- Carries one finger of a robotic hand on the palm frame. The finger swings 0 to 90° toward the palm.
- Datum: the joint pin's axis. x to the fingertip, y along the pin, z to the back of the hand.
- Finger: a fork with a 10.2 mm gap on a 2.5 mm pin in 3.5 mm bushes. Its stop face is at x = 7.3.
- Pulley: 18.2 mm across, 1.8 mm wide, centred on y = −1.5. The cord goes once round it and may go slack.
- Return spring: five turns of 0.75 mm wire, 12.35 mm outside.
- Ring magnet: 8 × 1 mm, on the −y side.
- Frame: face at z = 5, with a slot 10.2 mm wide and 1.2 mm deep. M2.5 screws at x = −18.5 and −27.5, dowel at −23.
- Tendon: 0.5 mm cord in a 1.3 mm sheath, from the wrist on the palm side, 15° to the frame, pulling 75 N.
- Knock: 50 N sideways, 90 mm out.
- Forty a year.

Spring, pulley, bushes and magnet must all fit inside a 10.2 mm fork, so I make the body 10 mm wide and divide that width. The pulley gets a 1.9 mm slot. Beside it stands a floor of only 0.8 mm, then a pocket 4.75 mm deep for the five coils. Such thin walls call for 7075, milled from solid. The 50 N side knock on them still has to be tested.

The front and the underside both lie 7.3 mm from the pin, so the body itself stops the finger at 0° and 90°.

A tang 6.2 mm thick drops 1.2 mm into the frame's slot. The dowel places it and the slot only keeps it straight.

The sheath ends in a 1.4 mm seat, 2.5 mm deep, on a face square to its 15° approach. A 0.85 mm hole leads the cord on at a tangent to the pulley. A lug holds a pin 0.3 mm over the pulley's rim, less than the cord's thickness, so a slack cord can't jump off.

CAD program (build123d, mm):

```python
"""Knuckle."""

import math
from collections import namedtuple
from build123d import *

SLIP = 0.02  # what is located but must come off by hand
LEAD_IN = 0.3
Hinge = namedtuple("Hinge", "root cheek top pin track pulley rim spring")
Spring = namedtuple("Spring", "name wire coil turns preload leg dip tail hub")
KNUCKLE_SPRING = Spring("Knuckle", wire=0.75, coil=11.6, turns=5, preload=74, leg=8.5, dip=5, tail=5.5, hub=9.2)
MCP = Hinge(root=7.3, cheek=5, top=7, pin=2.5, track=-1.5, pulley=8.7, rim=9.1, spring=KNUCKLE_SPRING)
FINGER_D, FINGER_FLAT = 16, 7
NECK = 9  # changes nothing here: the corners that it places are left out
SLOT_W, RIM_GAP = 1.9, 0.3
BUSH_D = 3.5
TAIL_W = 1.6
COIL_ROOM = 0.3
FLOOR_T, POCKET_MOUTH = 0.8, 1.5  # the floor between spring pocket and pulley slot carries the hub
RING_D, RING_T = 8, 1  # angle magnet, bonded so that a Hall sensor in the finger's fork faces its neutral line at half flexion
KEEPER_D = 1.5
KNUCKLE_NECK, KNUCKLE_HEAD, KNUCKLE_L, KNUCKLE_SLANT = 9.5, 15, 30, 15
TANG_T = 6.2
TANG_SCREWS = (-18.5, -27.5)
TANG_DOWEL = -23
KEEPER_ANGLE, LUG_X, LUG_TOP = 128, (-7.9, -4.4), 9.5  # a pin close over the knuckle pulley's rim keeps a slack tendon in
DOWEL_D = 2.5
SEAT_D, SEAT_L, SEAT_MOUTH, TENDON_HOLE = 1.4, 2.5, 0.5, 0.85


def polar(r, angle):
    return r * math.cos(math.radians(angle)), r * math.sin(math.radians(angle))


def side(y, x=0):
    """The x-z plane at y, with its origin at x; it faces -y."""
    return Plane((x, y, 0), (1, 0, 0), (0, -1, 0))


def outline(plane, corners):
    """A closed outline; a corner with a third number is rounded to that radius."""
    area = sum(a[0] * b[1] - a[1] * b[0] for a, b in zip(corners, [*corners[1:], corners[0]]))
    with BuildSketch(plane) as sketch:
        Polygon(*[c[:2] for c in corners[::1 if area > 0 else -1]], align=None)
        for x, y, radius in (c for c in corners if len(c) > 2 and c[2]):
            fillet(sketch.vertices().sort_by_distance((x, y, 0))[0], radius)
    return sketch.sketch


def oblong(plane, x0, x1, y0, y1, radius=0):
    return outline(plane, [(x0, y0, radius), (x1, y0, radius), (x1, y1, radius), (x0, y1, radius)])


def discs(plane, d, centres=((0, 0),)):
    with BuildSketch(plane) as sketch:
        with Locations(*centres):
            Circle(d / 2)
    return sketch.sketch


def cut(sketch, depth, both=False):
    extrude(sketch, amount=depth, both=both, mode=Mode.SUBTRACT)


def hole(at, along, d, depth, lead_in=0):
    """A hole from the point at, with a chamfer at its mouth."""
    mouth = Plane(at, z_dir=along)
    cut(discs(mouth, d), depth)
    if lead_in:
        with Locations(mouth):
            Cone(d / 2 + lead_in, d / 2, lead_in, align=(Align.CENTER, Align.CENTER, Align.MIN), mode=Mode.SUBTRACT)


def coil_top(spring):
    """The outside radius of the coil with its joint straight; its tail presses on a face at this height."""
    return (spring.coil + spring.wire) / 2


def pocket_floor(hinge):
    return hinge.track + SLOT_W / 2 + FLOOR_T


def cheek_corners(hinge, x, back, lug=True):
    """An inner cheek round the pin at x. Its front is the stop at 0 degrees, its underside the stop at 90."""
    top = hinge.top
    return [(x - back, -hinge.root), (x + hinge.root, -hinge.root, hinge.root + 1), (x + hinge.root, top, 0 if lug else top - 1.2), (x - back, top)]


def spring_pocket(hinge, x):
    """Room for the coil round its hub, a channel for the tail, and an open front for the moving leg."""
    spring, wall, out = hinge.spring, coil_top(hinge.spring) + COIL_ROOM, hinge.root + 2
    with BuildSketch(side(pocket_floor(hinge), x)) as sketch:
        Circle(wall)
        Polygon((0, 0), (POCKET_MOUTH, 0), (POCKET_MOUTH, -out), (out, -out), (out, wall), (0, wall), align=None)
        with Locations((-spring.tail / 2, coil_top(spring) - TAIL_W / 2)):
            SlotCenterToCenter(spring.tail, TAIL_W)
        Circle(spring.hub / 2, mode=Mode.SUBTRACT)
    return sketch.sketch


def inner_cheeks(hinge, x):
    """Pulley slot, spring pocket, magnet seat and bush seats round the pin at x."""
    cut(oblong(side(hinge.track, x), -hinge.rim - RIM_GAP, FINGER_D, -FINGER_D, FINGER_D), SLOT_W / 2, both=True)
    cut(spring_pocket(hinge, x), -FINGER_FLAT)
    hole((x, -hinge.cheek, 0), (0, 1, 0), RING_D + 0.1, RING_T + 0.05)
    cut(discs(side(0, x), BUSH_D), FINGER_D, both=True)


def tendon_entry(slant, corner):
    """The tendon comes in square to a slanted face through the corner, on a tangent of the knuckle pulley: its seat, way and length."""
    way = Vector(math.cos(math.radians(slant)), 0, -math.sin(math.radians(slant)))
    tangent = Vector(way.Z * MCP.pulley, MCP.track, -way.X * MCP.pulley)
    length = (tangent - Vector(corner[0], 0, corner[1])).dot(way)
    return tangent - way * length, way, length


KEEPER_AT = polar(MCP.rim + RIM_GAP + KEEPER_D / 2, KEEPER_ANGLE)
KNUCKLE_ENTRY = tendon_entry(KNUCKLE_SLANT, (-KNUCKLE_HEAD, -MCP.root))


def head_corners():
    """The knuckle's cheek, and the lug for its keeper pin."""
    return [*cheek_corners(MCP, 0, NECK)[1:3], (LUG_X[1] + 1.5, MCP.top, 1.6), (LUG_X[1], LUG_TOP, 1), (LUG_X[0], LUG_TOP, 1)]


def head(entry):
    seat, way, length = entry
    inner_cheeks(MCP, 0)
    cut(discs(side(0), KEEPER_D, [KEEPER_AT]), FINGER_D, both=True)
    hole(seat, way, SEAT_D, SEAT_L, SEAT_MOUTH)
    hole(seat, way, TENDON_HOLE, length)


def knuckle_corners():
    throat = MCP.root * math.tan(math.radians(KNUCKLE_SLANT)) - KNUCKLE_HEAD
    return [*head_corners(), (-KNUCKLE_NECK, TANG_T, 1.6), (-KNUCKLE_L, TANG_T), (-KNUCKLE_L, 0), (throat, 0, 1.6), (-KNUCKLE_HEAD, -MCP.root)]


with BuildPart() as part:
    extrude(outline(side(0), knuckle_corners()), amount=MCP.cheek, both=True)
    head(KNUCKLE_ENTRY)
    cut(discs(Plane.XY, 2.5, [(x, 0) for x in TANG_SCREWS]), TANG_T)
    hole((TANG_DOWEL, 0, TANG_T), (0, 0, -1), DOWEL_D + SLIP, TANG_T, LEAD_IN)

result = part.part
```
